- Turns the spline nut that rolls a robot's tool shaft.
- Datum: the nut's upper end face, z up. It has six M5 threads on a 36 circle. The 20 mm shaft passes through.
- Below that face the nut is 43.5 across for 17 mm. Fixed screw heads on a 64 circle reach up to z −14.8.
- Another pulley turns above z 8.5.
- Belt: 20 AT5, 1.5 thick over the tooth tips, running from z −13.5 to 6.5. It comes from an 18-tooth pulley with side flanges, which turns 2.556 times as fast.
- Everything turns inside a bore of 79.
- Peak torque 9 N m, up to 333 rpm.
- 600 a year, indoors.

The ratio asks for 18 × 2.556 = 46 teeth, 72 mm across the tips. With the belt on, that is 75 mm, 2 mm clear of the bore all round.

Height is the problem. A 21 mm pulley standing on the nut would run into the one above. So a recess 14 mm deep and 43.5 mm wide drops it over the nut and centres it there. It then spans z −14 to 7: 0.8 mm above the fixed screw heads and 1.5 mm under the next pulley.

A 7 mm web remains, with six 5.5 mm holes. The screws have button heads (ISO 7380), 2.75 mm high. Heads sink 3 mm, so they stay below the top face; 5 mm cap heads would hit the next pulley. At 9 N m each screw passes 9/0.018/6 = 83 N, which friction carries. The 23 mm bore clears the shaft by 1.5 mm.

6061 keeps the turning mass low. The blank is turned and the AT5 grooves are hobbed. The small pulley guides the belt, so this one has no flanges.

CAD program (build123d, mm):

```python
"""Spline pulley."""

import math
from collections import namedtuple
from build123d import *

def tan(angle):
    return math.tan(math.radians(angle))


def polar(r, angle, about=(0, 0)):
    return (about[0] + r * math.cos(math.radians(angle)), about[1] + r * math.sin(math.radians(angle)))


def circle_of(diameter, count, first=0, about=(0, 0)):
    return [polar(diameter / 2, first + 360 * k / count, about) for k in range(count)]


def mirrored(corners):
    """Corners of the +y side, continued round the -y side."""
    return [*corners, *((x, -y, *radius) for x, y, *radius in corners[::-1] if y)]


CLEARANCE = {2.5: 2.9, 3: 3.4, 4: 4.5, 5: 5.5, 8: 9, 10: 10.5}
LEAD_IN = 0.5
NUT_STEP = 43.5
NUT_PULLEY_SCREWS = circle_of(36, 6)
Profile = namedtuple("Profile", "pitch line back tip height edge")  # line: from the pulley's tips out to the cords; edge: the radius on those tips
AT5 = Profile(5, 0.6, 1.5, 2.5, 1.2, 0.6)
FLANK = 25
GROOVE_PLAY = 0.06
Belt = namedtuple("Belt", "profile small large length width z")
ROLL_BELT = Belt(AT5, 18, 46, 340, 20, 28.5)


def module(belt):
    return belt.profile.pitch / math.pi


def tip_radius(belt, teeth):
    return teeth * module(belt) / 2 - belt.profile.line


PULLEY_BORE, PULLEY_HEAD, PULLEY_SINK = 23, 10, 3
NutPulley = namedtuple("NutPulley", "belt height recess")  # the recess takes the nut's step
SPLINE_WHEEL = NutPulley(ROLL_BELT, 21, 14)


def chamfered(profile):
    """The corners of a profile; a third number chamfers that corner."""
    out = []
    for k, (r, z, *size) in enumerate(profile):
        here = Vector(r, z)
        cuts = [here + (Vector(*profile[j % len(profile)][:2]) - here).normalized() * size[0] for j in (k - 1, k + 1)] if size else [here]
        out += [(p.X, p.Y) for p in cuts]
    return out


def outline(corners):
    """A polygon; a third number rounds that corner."""
    with BuildSketch() as sketch:
        with BuildLine():
            Polyline([c[:2] for c in corners], close=True)
        make_face()
        for x, y, *radius in corners:
            if radius:
                fillet(sketch.vertices().sort_by_distance((x, y, 0))[0], radius[0])
    face = sketch.face()
    return face if face.normal_at().Z > 0 else -face


def spun(profile):
    """A solid of revolution about z, from its (r, z) corners."""
    return Solid.revolve(Plane.XZ * outline(chamfered(profile)), 360, Axis.Z)


def level(z):
    return Plane.XY.offset(z)


def sink(tool, points, plane):
    with Locations(*[plane.location * Pos(*p) for p in points]):
        add(tool, mode=Mode.SUBTRACT)


def drill(points, diameter, depth, plane, point_angle=None):
    point = diameter / 2 / tan(point_angle / 2) if point_angle else 0
    sink(spun([(0, 0), (diameter / 2, 0), (diameter / 2, -depth), (0, -depth - point)]), points, plane)


def tooth_width(belt, above_tip):
    return belt.profile.tip + 2 * above_tip * tan(FLANK)


def flank_point(belt, teeth, height):
    """A point on the +y flank of the groove that lies on +x, so high over the floor's corner."""
    root = tip_radius(belt, teeth) - belt.profile.height
    corner = math.sqrt(root**2 - ((belt.profile.tip + GROOVE_PLAY) / 2) ** 2)
    return corner + height, (tooth_width(belt, height) + GROOVE_PLAY) / 2


def toothed(belt, teeth):
    """The section of an AT pulley: each groove is the belt's own tooth, with 50 degrees between its flanks, and the tips are rounded."""
    tip, height = tip_radius(belt, teeth), belt.profile.height
    with BuildSketch() as section:
        Circle(tip)
        with PolarLocations(0, teeth):
            add(outline(mirrored([flank_point(belt, teeth, h) for h in (height + 0.2, 0)])), mode=Mode.SUBTRACT)
        Circle(tip - height)
        fillet([v for v in section.vertices() if math.hypot(v.X, v.Y) > tip - height / 2], belt.profile.edge)
    return section.face()


def cut_teeth(belt, teeth, low, high):
    with BuildSketch(level(low), mode=Mode.PRIVATE) as grooves:
        Circle(tip_radius(belt, teeth) + 1)
        add(toothed(belt, teeth), mode=Mode.SUBTRACT)
    extrude(grooves.sketch, high - low, mode=Mode.SUBTRACT)


def nut_pulley_profile(wheel):
    """z = 0 is the underside, where the recess opens; the brief's datum, the nut's end face, lies at z = recess."""
    r, (_, height, recess) = tip_radius(wheel.belt, wheel.belt.large), wheel
    return [(PULLEY_BORE / 2, recess), (NUT_STEP / 2, recess), (NUT_STEP / 2, 0, LEAD_IN), (r, 0), (r, height), (PULLEY_BORE / 2, height)]


wheel = SPLINE_WHEEL

belt, height, _ = wheel
with BuildPart() as pulley:
    add(spun(nut_pulley_profile(wheel)))
    cut_teeth(belt, belt.large, 0, height)
    drill(NUT_PULLEY_SCREWS, CLEARANCE[5], height, level(height))
    drill(NUT_PULLEY_SCREWS, PULLEY_HEAD, PULLEY_SINK, level(height))

result = pulley.part
```
